- Swings a drive's closing lever open and holds it there while the drive is pushed into its bay.
- Datum: the lever's pivot axis, a 1.55 mm pin.
- Room along the pin: 2.7 mm between the lever's two ears. Room round it: 1.65 mm radius on the hook side.
- Fixed side: the carrier's wall, 2.7 mm behind the axis.
- Moving side: the back of the lever's plate, 3.0 mm in front of the axis when shut.
- Lever travel: 68 degrees, shut to open.
- The lever's own weight makes up to about 1.9 N mm against the spring at the open stop, with the drive on edge.
- Indoor air, one cycle for each swap; 200,000 a year.

The room is a short ring round a pin and the motion is a turn, so a torsion spring fits. It is bent from 0.35 mm stainless 301 spring wire and stress relieved.

A mean diameter of 2.8 mm leaves 2.45 mm inside for the pin and a 1.58 mm outer radius with the lever shut. As the lever opens, the coil unwinds and grows to 1.62 mm, still inside the 1.65 mm room. The coil has 6.4 turns at 0.36 mm pitch, 2.67 mm high with the wire, which nearly fills the 2.7 mm.

The legs flex too and count as 0.5 turn, so the rate is 190,000 x 0.35⁴ / (64 x 2.8 x 6.9) = 2.3 N mm per radian, or 2.7 N mm over 68 degrees. It is wound to leave about 2.4 N mm at the open stop, above the lever's 1.9. Shut, it then gives about 5.1 N mm and 1,210 MPa before the coil's curvature is counted. The preload is to be tested.

Two straight legs, 5.6 and 7.0 mm long and splayed by 12 degrees, reach the carrier's wall and the lever's plate. The program draws them as they stand with the lever shut, 24 degrees apart. A spring wound to that shape would not push the lever at all. It must be wound with its legs about 152 degrees apart (24, the 68 of travel and 60 for the preload) and its coil at 6.1 turns of 2.96 mm mean diameter.

The part in CadQuery (millimetres):

```python
"""Lever spring, drawn as fitted with the lever shut, not as wound.

The pivot's axis is Z, with the origin at the coil's middle; the leg for the carrier's wall points to -Y.
"""

from math import cos, radians, sin
import cadquery as cq

CHANNEL_BACK = -1.3
LEVER_PIN = (-37.1, -4)
FACE = -9
FACE_T = 2
FACE_BACK = FACE + FACE_T
COIL_R, COIL_WIRE, COIL_PITCH, LEG_SPLAY = 1.4, 0.35, 0.36, 12
COIL_ANGLE = 6 * 360 + 180 - 2 * LEG_SPLAY
FRAME_LEG, LEVER_LEG = [(abs(y - LEVER_PIN[1]) - COIL_WIRE / 2 - COIL_R * cos(radians(LEG_SPLAY))) / sin(radians(LEG_SPLAY))
                        for y in (CHANNEL_BACK, FACE_BACK)]


def lever_spring_path():
    height = COIL_PITCH * COIL_ANGLE / 360
    coil = cq.Wire.makeHelix(COIL_PITCH, height, COIL_R, center=cq.Vector(0, 0, -height / 2)).Edges()[0]
    start, end = coil.positionAt(0), coil.positionAt(1)
    frame_leg = cq.Edge.makeLine(start - coil.tangentAt(0) * FRAME_LEG, start)
    lever_leg = cq.Edge.makeLine(end, end + coil.tangentAt(1) * LEVER_LEG)
    return cq.Wire.assembleEdges([frame_leg, coil, lever_leg])


path = lever_spring_path()
spring = (
    cq.Workplane(cq.Plane(origin=path.positionAt(0), normal=path.tangentAt(0)))
    .circle(COIL_WIRE / 2)
    .sweep(path, transition="transformed")
)

result = spring
```
